- Holds the drive of a powered artificial knee and passes all load from the knee to the shank.
- Datum: drive axis at mid-width; x back, z up, y across.
- Output bearing: 66 mm outside, 8 wide, from y −37 to −29.
- Gear ring: 85 mm outside, 10 wide, seated at y −5.2, with twelve M4 on a 75 mm circle. The motor goes in after it from +y. The gear's cup needs a 67 mm bore.
- Rear pivot: 10 mm pin in flanged bushes at x 54, z 18, between links at y ±22.
- Shank plate: face at z −45, four M5 at x −32 and 39, y ±14.
- Flexion stop: a 12 mm rubber bumper, 6 long, at z 53, its face at x 10.5 looking forward. Metal round it takes over after 1.5 mm. Load 4.3 kN, from a rib in the knee's front shield, which turns with the side links.
- Loads: 229 N m at the gear ring, 1130 N of weight.
- Side links turn just beyond y ±39.
- Knee encoder's reader: on a face at y 32.5, two M2.5 at x 49.5, z ±3.5.
- Calf cover: on a face at x 56, two M4 at z −37 and −17, y 0.
- Braking resistor: flat on the base's side at y −20.95, which cools it, one M3 at x 45, z −37.
- 150 a year.

Bearing and gear ring must share one axis, so both seats open toward +y and are cut in one set-up. Solid 7075-T6 is milled; the drum, pivot, base and stop then need no joints.

The drum is 90 mm across, just enough round the 85 mm gear seat. It narrows to 74 mm at the bearing, which sits against a 1.5 mm lip and is held by a retaining ring in a groove.

Between the gear's screws, 8.5 mm holes lighten the drum. The bay under the stop's horn stays solid, because the horn brings 4.3 kN into the wall there. The horn is 18 mm wide, and the bumper stands 1.5 mm out of it. Rubber changes its shape but hardly its volume, and a solid bumper's 679 mm³ don't go into the pocket's 517 mm³, so the metal round it could not take over. I therefore ask the bumper's designer for a 6.5 mm hole right through along its axis. That leaves 480 mm³ of rubber, which the pocket holds when the rib reaches the metal. Until it has that hole, the bumper must not be fitted.

The base is 15 mm thick, for the M5 threads. A 16 mm web joins it to the drum and the rear pivot. The pivot's boss ends 1.05 mm short of each link, for the bush's flange and 0.05 mm of play. Inside corners blend at 4.5 mm, so that an end mill can leave them.

The part in CadQuery (millimetres):

```python
"""Knee housing."""

import math
import cadquery as cq

PIVOT_B = (54, 18)  # shank to rear links
LEAD_IN, BUSH_LEAD_IN = 0.4, 1  # the second clears the bend under the flange of an ISO 3547 bush
SEAT_FIT = 0.005  # k5 and M6: a bearing's ring is this much tight
PITCH = {2.5: 0.45, 3: 0.5, 4: 0.7, 5: 0.8, 6: 1, 8: 1.25}
REAR_LINK_Y = 22
PIN_D = 10
BUSH_WALL, END_PLAY = 1, 0.05
BOSS_R, BOSS_Y = 11, REAR_LINK_Y - BUSH_WALL - END_PLAY
BUMPER_D, BUMPER_H, BUMPER_Z, BUMPER_PROUD = 12, 6, 53, 1.5  # flexion stop: the shield's rib lands on it, then on the horn round it
HORN_X, HORN_TOP, HORN_W, HORN_TIP_R = 12, 60.5, 18, 4  # its round tip stays clear of the shield's wall
HORN = [(HORN_X, 30, 0), (29, 30, 0), (20, HORN_TOP, 3), (HORN_X, HORN_TOP, HORN_TIP_R)]
SPLINE_D = 85
SPLINE_W = 10
SPLINE_PCD = 75
SPLINE_SCREWS = 12
DRUM_CORE_D, DRUM_CORE_R, DRUM_CORE_L, HORN_BAY = 8.5, 39.2, 26.5, 2  # lightening holes between the spline's screws; the bay under the horn stays solid
CUP_DEPTH = 21.8
DRUM_R, DRUM_NOSE_R, DRUM_Y0, DRUM_Y1, CUP_ROOM, DRUM_MOUTH = 45, 37, -38.5, 32.5, 67, 87
OUTPUT_BEARING, OUTPUT_BEARING_Y = (50, 66, 8), -37
BEARING_CLIP = (62.6, 68.6, 1)
CLIP_PLAY = 0.1
HUB_Y = -27
SPLINE_Y = HUB_Y + CUP_DEPTH
PLATE_Y = SPLINE_Y + SPLINE_W
MOUTH_Y = PLATE_Y + 4
BASE_Z, BASE_T, BASE_X, BASE_END, HOUSING_WEB, BASE_CORE = -45, 15, (-39, 56), 51, 16, (12, 13)
LOAD_SCREW_X, LOAD_SCREW_Y = (-32, 39), 14
CALF_SCREW_Z = (-37, -17)
ENCODER_PAD_R = 3.2
READER_HOLES = [(49.5, -3.5), (49.5, 3.5)]
RESISTOR_AT = (45, -37)
BLEND = 4.5  # the inside corners that the cutter leaves


def polar(r, degrees):
    return r * math.cos(math.radians(degrees)), r * math.sin(math.radians(degrees))


def at(x, y, z, out=(0, 0, 1)):
    """A place on a face, looking out of it: holes go in and screws stand there."""
    return cq.Location(cq.Plane(origin=(x, y, z), normal=out))


def rounded(corners):
    """A polygon through (x, y, corner radius)."""
    face = cq.Face.makeFromWires(cq.Wire.makePolygon([cq.Vector(x, y, 0) for x, y, _ in corners], close=True))
    for x, y, r in corners:
        if r:
            corner = min(face.Vertices(), key=lambda v: (v.Center() - cq.Vector(x, y, 0)).Length)
            face = face.fillet2D(r, [corner])
    return face


def oblong(x0, x1, y0, y1, r=0):
    return rounded([(x0, y0, r), (x1, y0, r), (x1, y1, r), (x0, y1, r)])


def disc(x, y, r):
    return cq.Face.makeFromWires(cq.Wire.makeCircle(r, cq.Vector(x, y, 0), cq.Vector(0, 0, 1)))


def blended(*outlines, r=BLEND):
    """Outlines as one, with round inside corners, across the leg and ready to extrude."""
    outline = outlines[0].fuse(*outlines[1:]).clean().Faces()[0].outerWire()
    outline = outline.offset2D(r)[0].offset2D(-r)[0]
    return cq.Workplane("XZ").add(outline.moved(cq.Location(cq.Plane.XZ()))).toPending()


def turned(*profile):
    """A cutter from its (radius, z) profile, closed along the axis."""
    return cq.Workplane("XZ").polyline(profile).close().revolve(360, (0, 0), (0, 1)).val()


def hole(d, depth):
    return cq.Workplane("XY").circle(d / 2).extrude(-depth).val()


def seat(d, depth, lead_in=LEAD_IN):
    """A bore with its lead-in."""
    r = d / 2
    return turned((0, 0), (r + lead_in, 0), (r, -lead_in), (r, -depth), (0, -depth))


def bush_seat(bore, depth):
    return seat(bore + 2 * BUSH_WALL, depth, BUSH_LEAD_IN)


def tapped(d, depth):
    """A blind thread, with the tap drill's run-out."""
    r, drill_r, end = d / 2, (d - PITCH[d]) / 2, depth + 2 * PITCH[d]
    return turned((0, 0), (r, 0), (r, -depth), (drill_r, -depth), (drill_r, -end), (0, -end))


def bored(part, cutter, *places):
    """The part with the cutter sunk at each place."""
    for place in places:
        part = part.cut(cutter.moved(place))
    return part


X, Y, Z = cq.Vector(1, 0, 0), cq.Vector(0, 1, 0), cq.Vector(0, 0, 1)
SPLINE_HOLES = [polar(SPLINE_PCD / 2, 360 * k / SPLINE_SCREWS) for k in range(SPLINE_SCREWS)]
DRUM_CORES = [at(x, MOUTH_Y, z, Y) for x, z in (polar(DRUM_CORE_R, 360 * (k + 0.5) / SPLINE_SCREWS) for k in range(SPLINE_SCREWS) if k != HORN_BAY)]
LOAD_SCREWS = [(x, way * LOAD_SCREW_Y) for x in LOAD_SCREW_X for way in (-1, 1)]
RESISTOR_PLACE = at(RESISTOR_AT[0], -BOSS_Y, RESISTOR_AT[1], -Y)

drum, boss = disc(0, 0, DRUM_R), disc(*PIVOT_B, BOSS_R)
base = oblong(BASE_X[0], BASE_END, BASE_Z, BASE_Z + BASE_T, 2)
web = oblong(0, BASE_X[1], BASE_Z, PIVOT_B[1])
(reader_x, low), (_, high) = READER_HOLES
shelf, bracket = (oblong(CUP_ROOM / 2, reader_x + ENCODER_PAD_R, low - ENCODER_PAD_R, top + ENCODER_PAD_R, ENCODER_PAD_R) for top in (high, PIVOT_B[1]))
_, bearing, wide = OUTPUT_BEARING

housing = (
    blended(drum, boss, base, web).extrude(HOUSING_WEB / 2, both=True)
    .union(blended(drum, rounded(HORN)).extrude(HORN_W / 2, both=True))
    .union(blended(drum, boss, base, bracket).extrude(BOSS_Y, both=True))
    .union(blended(drum, shelf).extrude(-DRUM_Y1))
    .union(cq.Workplane("XZ").circle(DRUM_NOSE_R).extrude(-DRUM_Y0))
)

# the bores
mouth = at(0, DRUM_Y1, 0, Y)
housing = bored(housing, seat(DRUM_MOUTH, DRUM_Y1 - MOUTH_Y), mouth)
housing = bored(housing, hole(CUP_ROOM, DRUM_Y1 - OUTPUT_BEARING_Y - wide), mouth)
housing = bored(housing, hole(bearing - 4, DRUM_Y1 - DRUM_Y0), mouth)
housing = bored(housing, seat(SPLINE_D, MOUTH_Y - SPLINE_Y), at(0, MOUTH_Y, 0, Y))
housing = bored(housing, seat(bearing - SEAT_FIT, wide), at(0, OUTPUT_BEARING_Y + wide, 0, Y))
housing = bored(housing, hole(BEARING_CLIP[1], BEARING_CLIP[2] + CLIP_PLAY), at(0, OUTPUT_BEARING_Y + wide, 0, -Y))

housing = bored(housing, tapped(4, 9.5), *(at(x, SPLINE_Y, z, Y) for x, z in SPLINE_HOLES))
housing = bored(housing, hole(DRUM_CORE_D, DRUM_CORE_L), *DRUM_CORES)
housing = bored(housing, bush_seat(PIN_D, BOSS_Y), at(PIVOT_B[0], BOSS_Y, PIVOT_B[1], Y), at(PIVOT_B[0], -BOSS_Y, PIVOT_B[1], -Y))
housing = bored(housing, tapped(2.5, 6.5), *(at(x, DRUM_Y1, z, Y) for x, z in READER_HOLES))
housing = bored(housing, tapped(5, 9.5), *(at(x, y, BASE_Z, -Z) for x, y in LOAD_SCREWS))
housing = bored(housing, hole(*BASE_CORE), at(LOAD_SCREW_X[1], 0, BASE_Z, -Z))
housing = bored(housing, tapped(4, 8.5), *(at(BASE_X[1], 0, z, X) for z in CALF_SCREW_Z))
# the bumper needs a 6.5 hole along its axis, or its rubber won't go in here
housing = bored(housing, hole(BUMPER_D + 0.1, BUMPER_H), at(HORN_X - BUMPER_PROUD, 0, BUMPER_Z, -X))
housing = bored(housing, tapped(3, 6), RESISTOR_PLACE)

result = housing
```
